A servo, 36 mm along the chord, 33 mm along the span and 15 mm thick, has to be held inside a tail fin that is only about 20 mm thick outside, with 0.8 mm skins. From the hub of its arm, its two lug holes lie 30 mm ahead and 12 mm behind, both 20 mm toward the fin's foot; its case reaches 27 mm ahead and from 4 to 37 mm toward the foot, where its plug goes in 9 mm ahead of the hub; a cover of 61.2 x 56.2 mm closes a 62 x 57 mm opening in one skin, which reaches 40 mm ahead of the hub and 42 mm toward the foot, and has four screws, 36 mm ahead and 18 mm behind, 8 and 38 mm toward the foot. The servo peaks at 2 N m on a 15 mm arm, which points into the cover and swings 37 degrees each way, so its pushrod pulls with 133 N in mid-swing and with 167 N at the ends, where the lever is only 12 mm, and 120 mounts are needed a year for outdoor use.

One part has to fit the fin's inner curve, hold the servo and seat the cover. Printed ASA combines these without a tool.

The outline is 2.5 mm larger than the opening all round, which gives a rim to glue behind the skin. Inside the opening a flat seat, 9 mm from the servo's middle plane, carries the cover.

The pocket is 36.6 mm long, so 0.3 mm at each end lets the servo drop in, and its end walls back up the lug screws against the 167 N. The pocket has no floor, because only 1 to 1.8 mm is left between the servo and the far skin. The lugs rest on ledges.

Holes of 1.7 mm take 2.2 mm tapping screws, for lugs and cover alike. Further recesses clear the swinging arm and the servo's plug.

The part in FreeCAD (millimetres):

```python
"""Left tail servo mount."""

import math
import FreeCAD as App
import Part
from FreeCAD import Vector

X, Y, Z = Vector(1, 0, 0), Vector(0, 1, 0), Vector(0, 0, 1)
SKIN = 0.8
BOND = 0.1
EDGE = 0.8  # half the trailing edge
FIN_NOSE, FIN_END, FIN_HINGE = (1141, 0.285), (1310, 0.128), (1259, 0.196)  # x at the boom, and sweep
TAIL_ROD = 52
TAIL_SERVO = 86
SERVO_HATCH = ((-40, -42, 4), (22, -42, 4), (22, 15, 3), (-40, 15, 3))
COVER_SCREWS, LUG_SCREWS = ((-36, -38), (18, -38), (-36, -8), (18, -8)), ((-30, -20), (12, -20))


def outline(points, grow=0):
    """A flat face through the square corners (x, y, radius), grown outward."""
    arcs = []
    for i, (x, y, radius) in enumerate(points):
        corner = Vector(x, y, 0)
        before = (Vector(*points[i - 1][:2], 0) - corner).normalize()
        after = (Vector(*points[(i + 1) % len(points)][:2], 0) - corner).normalize()
        centre = corner + (before + after) * radius
        r = radius + grow
        arcs.append(Part.Arc(centre - after * r,
                             centre - (before + after).normalize() * r,
                             centre - before * r))
    edges = []
    for i, arc in enumerate(arcs):
        edges.append(arc.toShape())
        edges.append(Part.makeLine(arc.EndPoint, arcs[(i + 1) % len(arcs)].StartPoint))
    return Part.Face(Part.Wire(edges))


def prism(points, low, high, grow=0):
    """Extrudes an outline between two heights."""
    face = outline(points, grow)
    face.translate(Z * low)
    return face.extrude(Z * (high - low))


def block(x0, x1, y0, y1, z0, z1):
    return Part.makeBox(x1 - x0, y1 - y0, z1 - z0, Vector(x0, y0, z0))


def hole(diameter, at, way, depth):
    return Part.makeCylinder(diameter / 2, depth, Vector(*at), way)


def arch(f, chord, height, crest, straight):
    """Height of a convex surface at the fraction f of the chord: round nose, crest, and a straight run to the trailing edge."""
    if f < crest:
        s = math.sqrt(f / crest)
        return (height * chord + EDGE) * (1.15 * s + 0.7 * s ** 2 - 0.85 * s ** 3)
    fall = lambda g: (min(g, straight) - crest) ** 2 + 2 * (straight - crest) * max(g - straight, 0)
    return height * chord * (1 - fall(f) / fall(1)) + EDGE


class Panel:
    """A lifting surface along y. nose, end and hinge: x at y = 0 and sweep. The tail is symmetric."""

    def __init__(self, nose, end, hinge):
        self.nose, self.end, self.hinge = (lambda y, line=line: line[0] + line[1] * y for line in (nose, end, hinge))
        self.straight = 0.62

    def height(self, f, chord, side):
        return side * arch(f, chord, 0.06, 0.3, self.straight)

    def section(self, y, wall):
        """The outline of the room inside the wall."""
        chord = self.end(y) - self.nose(y)
        curve = lambda s: Vector(self.nose(y) + chord * s * s, y, self.height(s * s, chord, 1 if s > 0 else -1))
        point = lambda s: curve(s) + (curve(s + 1e-4) - curve(s - 1e-4)).normalize().cross(Y * -1) * wall
        low, high = -math.sqrt(self.straight), math.sqrt(self.straight)
        steps = [low * k / 9 for k in range(9, 0, -1)] + [high * k / 14 for k in range(15)]
        last = math.sqrt(1 - (1 + (wall - 0.7) * 10) / chord)
        nose = Part.BSplineCurve()
        nose.interpolate(Points=[point(s) for s in steps], Parameters=steps)
        tail = Part.makePolygon([point(high), point(last), point(-last), point(low)])
        return Part.Wire([nose.toShape()] + tail.Edges)

    def solid(self, y0, y1, wall):
        return Part.makeLoft([self.section(y, wall) for y in (y0, y1)], True, True)

    def hinge_point(self, y):
        x, chord = self.hinge(y), self.end(y) - self.nose(y)
        return Vector(x, y, self.height((x - self.nose(y)) / chord, chord, 1))

    def horn_place(self, y):
        """Under the hinge, level with the servo's shaft: y along the hinge, x along the pushrod."""
        at = self.hinge_point(y)
        way = self.hinge_point(y + 100) - at
        aft = way.cross(Z)
        turn = App.Rotation(aft, way, aft.cross(way), "ZXY")
        return App.Placement(at, turn) * App.Placement(Vector(0, 0, -at.z), App.Rotation())


fin = Panel(FIN_NOSE, FIN_END, FIN_HINGE)
TAIL_BAY = fin.horn_place(TAIL_SERVO) * App.Placement(Vector(-TAIL_ROD, 0, 0), App.Rotation())


def servo_mount(panel, bay, y):
    """Surrounds the servo, from the skin with the opening to 7 mm past the servo's middle plane, and seats its cover"""
    part = panel.solid(y - 70, y + 40, SKIN + BOND).transformed(bay.inverse().toMatrix())
    part = part.common(prism(SERVO_HATCH, -20, 7, grow=2.5))
    part = part.fuse(prism(SERVO_HATCH, -9, 0, grow=-0.4)).removeSplitter()
    cuts = [
        prism(SERVO_HATCH, -20, -9),
        block(-27.3, 9.3, -37.3, 0, -20, 20),
        block(-17, 30, -3.5, 9.5, -20, -4),
        block(-17, 15, -3.5, 9.5, -20, 20),
        block(-33.5, 15.5, -25.5, -14.5, -20, 1),
        block(-14, -4, -50, -37, -3.5, 20),
        block(-14, -4, -43, -37, -20, 0),
    ]
    for x, y in COVER_SCREWS:
        cuts.append(hole(1.7, (x, y, -9), Z, 7))
    for x, y in LUG_SCREWS:
        cuts.append(hole(1.7, (x, y, 1), Z, 10))
    for tool in cuts:
        part = part.cut(tool)
    return part.removeSplitter()


result = servo_mount(fin, TAIL_BAY, TAIL_SERVO)
Part.show(result)
```
